We need a cross member that supports effects pedals on a floor board: 20,000 a year, black, for indoor use.

Its ends lie in two facing channels. These are 19.5 mm high inside, and their side walls are 595 mm apart. Take mid-length as x = 0 and the member's outer long edge as y = 0. The channels' 2.5 mm lower flanges have 4.4 mm holes at x = ±285.5, y = 7 and 21, for joining from below. On half of them, an M4 screw at x = ±288, y = 14 holds a rubber foot from below and finds its thread in this member.

Members sit at 90 mm pitch and must leave at least 35 mm between them for plugs. Pedals stick to tape 48 mm wide on top.

A stamp puts 300 N at mid-length: 3 mm of sag at most, no lasting bend. Mass limit: 400 g.

Sag and mass pull against each other here. A closed box resists bending and twist, but one as wide as the tape needs would weigh about 470 g with these walls. So the box is only 26 mm wide, and a 2 mm flange carries the top out to 50 mm. That leaves 40 mm between members and brings the mass to about 355 g.

The section is extruded in 6063-T6, which suits thin hollow shapes. The side walls are 1.6 mm. The floor is 3 mm, enough for four turns of M4 thread, and it balances the top. Over the 571 mm between fixings, 300 N gives 42.8 N m, about 50 MPa and 1.6 mm of sag; yield is 170 MPa.

A height of 18.7 mm and a length of 593.4 mm leave 0.8 mm of play above and at each end, for powder coat and saw scatter. Every floor has four 4.4 mm rivet holes and two M4 threads, so one part serves throughout.

The part in CadQuery (millimetres):

```python
"""Slat. All are alike: any of them takes the feet's screws."""

import cadquery as cq

width = 600
die_r = 0.4  # least corner radius of the extrusion
rail_h = 24
rail_t = 2.5
cap_t = 2
foot_in, row_in = 12, 14.5  # the feet and the row of flange holes, from the outer wall
foot_end = 14
slat_w, slat_r, top_t = 50, 1.5, 2
slat_play = 0.8  # above it and at each end, in the rail
slat_h = rail_h - rail_t - cap_t - slat_play
slat_len = width - 2 * (rail_t + slat_play)
box_w, wall, floor_t = 26, 1.6, 3  # the floor takes the fixings and balances the top in bending
rivet_ys = (7, 21)  # from the box's outer face
rivet_hole_d = 4.4  # the standard's 4.2 after coating; the shank swells to fill it
screw_d = 4
foot_x = width / 2 - foot_in
SIDES = (-1, 1)  # every pair is listed left, then right
frame_holes = [(s * (width / 2 - row_in), y) for y in rivet_ys for s in SIDES]
foot_holes = [(s * foot_x, foot_end) for s in SIDES]


def slat_bar(rivet_holes):
    section = cq.Workplane("YZ", origin=(-slat_len / 2, 0, 0))
    cavity = (
        section.moveTo(wall, floor_t)
        .rect(box_w - 2 * wall, slat_h - floor_t - top_t, centered=False)
        .extrude(slat_len)
        .edges("|X")
        .fillet(die_r)
    )
    return (
        section.polyline(
            [
                (0, 0),
                (box_w, 0),
                (box_w, slat_h - top_t),
                (slat_w, slat_h - top_t),
                (slat_w, slat_h),
                (0, slat_h),
            ]
        )
        .close()
        .extrude(slat_len)
        .edges("|X and (not <Y)")
        .fillet(die_r)
        .edges("|X and <Y")
        .fillet(slat_r)
        .cut(cavity)
        .copyWorkplane(cq.Workplane("XY"))
        .pushPoints(rivet_holes)
        .circle(rivet_hole_d / 2)
        .cutBlind(floor_t)
    )


slat = (
    slat_bar(frame_holes)
    .copyWorkplane(cq.Workplane("XY"))
    .pushPoints(foot_holes)
    .circle(screw_d / 2)
    .cutBlind(floor_t)
)

result = slat
```
